We need the long side member of the flat top frame on a small tracked vehicle. Customers bolt their deck to it.

It stands between two cross bars of 25 mm square steel tube, whose facing sides are 1,100 mm apart, and its top is flush with theirs. Measured from the near bar's face, another 25 mm cross tube meets its inner side from 975 to 1,000 mm. Between those points nothing supports it.

Two M8 deck bolts pass down through it, 150 and 500 mm from the near bar. Each runs in a steel sleeve of 12 mm outside diameter and 25 mm length, joined to the rail at top and bottom. Take half the 100 kg payload, 500 N, on the bolt at 500 mm, with bumps on top of that. It works outdoors; 240 a year.

Square tube, 25 × 25 mm, matches the bars it meets, so the top stays flat and the joints are plain butt welds. S235 welds without care and is sawn square to 1,100 mm.

The wall is settled by the bolt hole at 500 mm, almost at mid-span. With the ends taken as free to tilt, 500 N there gives 500 × 500 × 475 / 975 = 122 N m. The 12.2 mm hole takes nearly half of the top and bottom walls. With a 2 mm wall the section modulus left is about 710 mm³, so the stress is 171 MPa, counting nothing for the sleeve. A 1.5 mm wall would see about 214 MPa, too near the yield of 235 to leave anything for bumps.

Both holes are drilled straight through, 0.2 mm over the sleeve, so that it slips in and can be welded and dressed flush. Powder coat goes on after welding.

Welded all round at its ends and sleeves, the rail is a closed tube. Without a vent, the air heated in it blows through the last weld, and through the powder in the oven. A 4 mm hole lets it out, in the underside only, 50 mm from the near bar, where the bending is slight.

CAD program (OpenSCAD, mm):

```openscad
// Outer rail. X runs along it from its middle, with the near bar at the -X end; Z is up.

$fn = 96;

FRAME_L = 1150;
TUBE = 25;
OUTER_RAIL = [TUBE, 2, 3];  // square tube: width, wall, corner radius; heavier wall for the long span
DECK_HOLE_YS = [175, 525];  // for the buyer's M8 deck bolts, from the near bar's outer face, 25 mm before the rail begins
DECK_SLEEVE_HOLE = 12.2;
VENT_D = 4;  // in the underside, as welding closes the tube
VENT_Y = 75;  // from the near bar's outer face too
eps = 1;

module rounded_square(width, radius) {
    offset(r = radius)
        square(width - 2 * radius, center = true);
}

// Along X, centred.
module square_tube(section, length) {
    width = section[0];
    wall = section[1];
    radius = section[2];
    rotate([90, 0, 90])
        linear_extrude(height = length, center = true)
            difference() {
                rounded_square(width, radius);
                rounded_square(width - 2 * wall, radius - wall);
            }
}

difference() {
    square_tube(OUTER_RAIL, FRAME_L - 2 * TUBE);

    for (y = DECK_HOLE_YS)
        translate([y - FRAME_L / 2, 0, 0])
            cylinder(d = DECK_SLEEVE_HOLE, h = TUBE + 2 * eps, center = true);

    translate([VENT_Y - FRAME_L / 2, 0, -TUBE])
        cylinder(d = VENT_D, h = TUBE);
}
```
